- Ties the ball nut of a microscope stage to the fixed bottom plate; the screw travels with the stage.
- Datum: screw axis at the nut flange's face. x toward the plate, y up, z along the nut's body.
- Nut: body 14 mm across, 12 long; four M3 screws on a 21 mm circle, 30° above and below the x axis.
- Plate: side face at x 51.5, M3 threads 22 apart, 3 mm dowels 35 apart standing out 5 mm, all at y 0 and centred on z 6.
- A hardened 4 × 12 pin at x 31.5, z 6, its top at y 15, is the stage's end stop.
- The stage passes at y 11.5; the pin runs in a slot in its underside, 5 mm wide and 4 mm deep, whose ends meet the pin. The flat top of a fixed stage leg lies at y −9.5, from x 41.5 toward the plate and from z 3 on. A bearing block comes to z 14.5 within 21.5 mm of the axis.
- The motor pushes with up to 560 N, at the nut or against the pin.
- 40 needed yearly.

The 560 N acts 51.5 mm out from the plate, so the link is a short cantilever bent along the screw. The arm is 12 mm thick, as long as the nut's body, and 18.5 mm high, which leaves 2 mm under the moving stage. Below, the underside lies at y −9, 0.5 mm above the top of the stage leg. An arm 19 mm high, centred on the screw, would lie level with the leg, and a link a few hundredths too deep wouldn't go onto its dowels.

Where the arm meets its foot, the stress is 560 × 45.5 / 444 mm³ = 57 MPa, against about 240 MPa yield for 6061-T6.

The foot is 42 mm long and 6 mm thick. Its length gives the screws leverage: the loaded M3 sees about 820 N. The dowels, not the screws, set the nut in line.

The stop pin is pressed 6.5 mm deep into the top of the arm, so the stop needs no bracket of its own.

All of it is milled from bar. The nut's bore and its four threads are cut from one side, so they share an axis.

The part in build123d (millimetres):

```python
"""Y link."""

import math
from types import SimpleNamespace as Sizes
from build123d import *

PITCH = {2: 0.4, 2.5: 0.45, 3: 0.5, 4: 0.7, 5: 0.8, 6: 1, 8: 1.25}
TAP_DRILL = {2: 1.6, 2.5: 2.05, 3: 2.5, 4: 3.3, 5: 4.2, 6: 5, 8: 6.8}
CLEARANCE = {2: 2.4, 2.5: 2.9, 3: 3.4, 4: 4.5, 5: 5.5, 6: 6.6, 8: 9}
LEAD_IN = 0.3
TIGHT = 0.02
DOWEL = (3, 10)  # locating pins: half is pressed into one piece, and half slips into the other
BALL_SCREW = Sizes(d=8, lead=2, x_length=126, y_length=76, nut=14, body=12, flange=(27, 18, 4), circle=21)
STAGE_PIN = (4, 12)
BOTTOM = Sizes(width=180, y=(-59, 95), t=20, rails=132, rail=152, blocks=(-17, 53), light=36, inner=40)
MIDDLE = Sizes(x=(-116, 120), y=(-87, 70), z=(104, 120.5), rails=80, rail=212, blocks=76, window=(36, 54), ledge=5, pin=-58, sensor=60, post=(-57, -91.5), rest=-124, hanger=-108, clips=((25, 100), 5.5))
DRIVE_Z, BLOCK = 92.5, Sizes(side=43, ear=(13, 5), screws=(8, 20, 32), screw_y=29, cover=(18, 38), cover_y=11, chamber=22, grip=36.5)
Y_DRIVE = (MIDDLE.x[1] + BLOCK.side / 2, 16, DRIVE_Z)
LINK = Sizes(boss=(28, 19), foot=(42, 6), screws=22, dowels=35, x_at=61, y_at=50, x_screw_z=121, stop=110, stop_out=5.5, over_leg=0.5)
X, Y, Z = Vector(1, 0, 0), Vector(0, 1, 0), Vector(0, 0, 1)
CUT = Mode.SUBTRACT


def span(size, middle=0):
    return middle - size / 2, middle + size / 2


def grid(xs, ys, zs):
    return [(x, y, z) for x in xs for y in ys for z in zs]


def polar(radius, angle):
    return radius * math.cos(math.radians(angle)), radius * math.sin(math.radians(angle))


def facing(at, way, across=None):
    """The place at a point whose z axis runs along the way."""
    return Plane(origin=at, z_dir=way, x_dir=across).location


def block(x, y, z, radius=0, along=Axis.Z, mode=Mode.ADD):
    """A box over three spans; with a radius, its edges along one axis are round."""
    with BuildPart() as box:
        with Locations((min(x), min(y), min(z))):
            Box(*(abs(b - a) for a, b in (x, y, z)), align=Align.MIN)
        if radius:
            fillet(box.edges().filter_by(along), radius)
    add(box.part, mode=mode)


def outline(points, plane=Plane.XY, radii=None):
    """A closed sketch through corner points; radii rounds the corners that it lists by number."""
    with BuildSketch(plane) as sketch:
        with BuildLine():
            Polyline(*points, close=True)
        make_face()
        for k, radius in (radii or {}).items():
            fillet(sketch.vertices().sort_by_distance((*points[k], 0))[0], radius)
    return sketch.sketch


def turned(points, mode=Mode.ADD):
    """Revolves a profile of (radius, z) about the z axis."""
    revolve(outline(points, Plane.XZ), Axis.Z, mode=mode)


def shaped_hole(profile, spots, way):
    with BuildPart() as cutter:
        turned([(0, 0), *profile, (0, profile[-1][1])])
    with Locations(*[facing(spot, way) for spot in spots]):
        add(cutter.part, mode=CUT)


def drilled(d, spots, way, depth):
    shaped_hole([(d / 2, 0), (d / 2, depth)], spots, way)


def reamed(d, spots, way, depth, blind=False):
    """A hole of H7 with its lead-in; a blind one has the drill's run-out under it."""
    drill = round(d) - 0.15
    run_out = [(drill / 2, depth), (drill / 2, depth + 0.8)] if blind else []
    shaped_hole([(d / 2 + LEAD_IN, 0), (d / 2, LEAD_IN), (d / 2, depth), *run_out], spots, way)


def tapped(m, spots, way, depth, through=False):
    """A metric thread; a blind one has the tap drill's run-out under it."""
    run_out = [] if through else [(TAP_DRILL[m] / 2, depth), (TAP_DRILL[m] / 2, depth + 2 * PITCH[m])]
    shaped_hole([(m / 2, 0), (m / 2, depth), *run_out], spots, way)


def dowel_holes(spots, way, pressed=False):
    reamed(DOWEL[0] - TIGHT if pressed else DOWEL[0] + TIGHT, spots, way, DOWEL[1] / 2 + (not pressed), blind=True)


def ball_nut_holes(z):
    return [(*polar(BALL_SCREW.circle / 2, angle), z) for angle in (30, 150, 210, 330)]


def nut_seat():
    """The bore and the four threads for a ball nut, in a link whose face lies on z = 0."""
    reamed(BALL_SCREW.nut, [(0, 0, 0)], Z, BALL_SCREW.body)
    tapped(3, ball_nut_holes(0), Z, BALL_SCREW.body, through=True)


reach, t = Y_DRIVE[0] - BOTTOM.width / 2, BALL_SCREW.body
(wide, high), (length, foot) = LINK.boss, LINK.foot
upright = LINK.over_leg - high / 2, high / 2  # the stage leg's top lies at -high / 2, and the underside clears it
with BuildPart() as link:
    block((-wide / 2, reach), upright, (0, t))
    block((reach - foot, reach), upright, span(length, t / 2))
    nut_seat()
    drilled(CLEARANCE[3], grid([reach - foot], [0], span(LINK.screws, t / 2)), X, foot)
    dowel_holes(grid([reach], [0], span(LINK.dowels, t / 2)), -X)
    reamed(STAGE_PIN[0] - TIGHT, [(Y_DRIVE[0] - LINK.stop, high / 2, t / 2)], -Y, STAGE_PIN[1] - LINK.stop_out, blind=True)

result = link.part
```
